A 5 kg pool boat cruises at about 10 m a minute on two propellers, and this is the starboard one. It should push with about 0.5 N at 600 rpm and 5 mN m, turning anticlockwise seen from astern to drive ahead. The hull's wall is 33 mm from the shaft's axis. The stainless shaft is 4 mm, with a flat 3.5 mm across on its last 10 mm and an M2 thread in its end; the owner changes the propeller with a small screwdriver. The motor's nose begins 14.8 mm ahead of the shaft's end. It runs in chlorinated or salt water and may strike leaves and twigs. Yearly need is 60,000.

Slow, large blades waste least power, so the diameter goes close to the limit. The blades' outline runs through points on a 62 mm circle and bulges between them to about 63.4 mm, which leaves 1.3 mm to the hull's wall. The screw is left-handed to suit the rotation, with three blades and a pitch of 66 mm. The thrust is to be tested.

Glass-filled PP bears chlorine and keeps thin blades stiff. They are about 1.7 mm thick at the hub and 1.3 mm at the tip.

Each blade spans about 80 degrees of the 120 that it has. Seen along the shaft none overlaps the next, so a two-part mould with a straight pull can form them. The mould parts along the blades, and the hub's draft reverses there.

The hub is 21 mm across and hollow from the front. Its wall is 2.4 mm behind the blades and between them, and 1.5 to 2 mm ahead of them, where the reversed draft takes some away. A central boss has a D-shaped bore for the flat. The screw's head sits in a 5.3 mm recess astern.

The part in CadQuery (millimetres):

```python
"""Starboard propeller. The shaft's axis is y, which points ahead; the shaft's aft end lies at y = -202."""

import math
import cadquery as cq

DRAFT = 1
PIN_DRAFT = 0.55
SHAFT, FLAT = 4, 3.5  # the shaft's diameter, and its size across the flat
PROP_D = 62
HUB_D = 21
HUB_Y = (-207, -188)
PROP_PITCH = 66
BLADES = 3
SHAFT_Y = (-202, -130)
SHAFT_FLAT_L = 10


def lean(degrees):
    return math.tan(math.radians(degrees))


def rod(diameter, start, end, draft):
    """A boss, pin or hole of that diameter at start."""
    length = end - start
    return cq.Workplane(obj=cq.Solid.makeCone(
        diameter / 2, diameter / 2 - length * lean(draft), length, cq.Vector(0, start, 0), cq.Vector(0, 1, 0)))


def turned(profile):
    """A profile of (radius, place along the axis), revolved."""
    return cq.Workplane("XY").polyline(profile).close().revolve(360, (0, 0, 0), (0, 1, 0))


def d_hole(start, end, play, draft=0):
    """The bore for a shaft with a flat."""
    flat = FLAT - SHAFT / 2 + play / 2
    section = [(start, -SHAFT), (end, -SHAFT), (end, flat - (end - start) * lean(draft)), (start, flat)]
    return rod(SHAFT + play, start, end, draft).intersect(
        cq.Workplane("YZ").polyline(section).close().extrude(SHAFT, both=True))


def flat_polar(r, degrees):
    return r * math.cos(math.radians(degrees)), r * math.sin(math.radians(degrees))


def polar(r, degrees, y):
    x, z = flat_polar(r, degrees)
    return cq.Vector(x, y, z)


def helicoid(angles, root, tip, ahead=0):
    """A slab along the screw's surface, of that half thickness at root and tip; it may reach further ahead, and spreads a little as it does."""
    sections = []
    for k in range(6):
        angle = angles[0] + (angles[1] - angles[0]) * k / 5
        reach = polar((k - 2.5) * ahead / 100, angle + 90, ahead)
        y = HUB_Y[0] + 2.4 + PROP_PITCH * angle / 360
        sections.append(cq.Wire.makePolygon(
            [polar(7, angle, y - root), polar(32, angle, y - tip), polar(32, angle, y + tip) + reach, polar(7, angle, y + root) + reach],
            close=True))
    return cq.Workplane(obj=cq.Solid.makeLoft(sections))


def blade():
    """One blade of a left-handed screw; its trailing tip lies toward +x."""
    r, y = PROP_D / 2, HUB_Y[0] - 5
    edge = [(9, 2), (17, 6), (24, 3), (r - 1.2, -1), (r, 3), (r, 25), (r - 0.6, 52), (r - 3.5, 72), (20, 81), (9, 76)]
    plan = (
        cq.Workplane("XZ", origin=(0, y, 0))
        .spline([flat_polar(*p) for p in edge])
        .threePointArc(flat_polar(9, 40), flat_polar(9, 2))
        .close()
        .extrude(-30)
    )
    return helicoid((-10, 100), 1.3, 0.65).intersect(plan)


def make_propeller():
    aft, fore = HUB_Y
    r = HUB_D / 2
    propeller = turned([(0, aft), (r - 0.3, aft), (r, fore), (0, fore)]).faces("<Y").edges().fillet(0.8)

    # Ahead of each blade the hub's draft runs the other way
    core = rod(HUB_D - 1.2, aft, fore + 1, DRAFT)
    space = helicoid((-5, 97), 0, 0, 30)
    for k in range(BLADES):
        propeller = propeller.cut(space.rotate((0, 0, 0), (0, 1, 0), 360 / BLADES * k).cut(core))

    one_blade = blade()
    for k in range(BLADES):
        propeller = propeller.union(one_blade.rotate((0, 0, 0), (0, 1, 0), 360 / BLADES * k))

    boss_end = SHAFT_Y[0] + SHAFT_FLAT_L - 0.5
    return (
        propeller
        .cut(turned([(4.2, aft + 2.2), (r - 2.7, aft + 2.2), (r - 2.4, fore), (0, fore), (0, boss_end), (4, boss_end)]))
        .cut(d_hole(SHAFT_Y[0], fore, 0.02, -PIN_DRAFT))
        .cut(rod(2.1, aft, fore, -DRAFT))
        .cut(cq.Workplane("ZX", origin=(0, aft, 0)).circle(5.3 / 2).extrude(2.3))
    )


result = make_propeller()
```
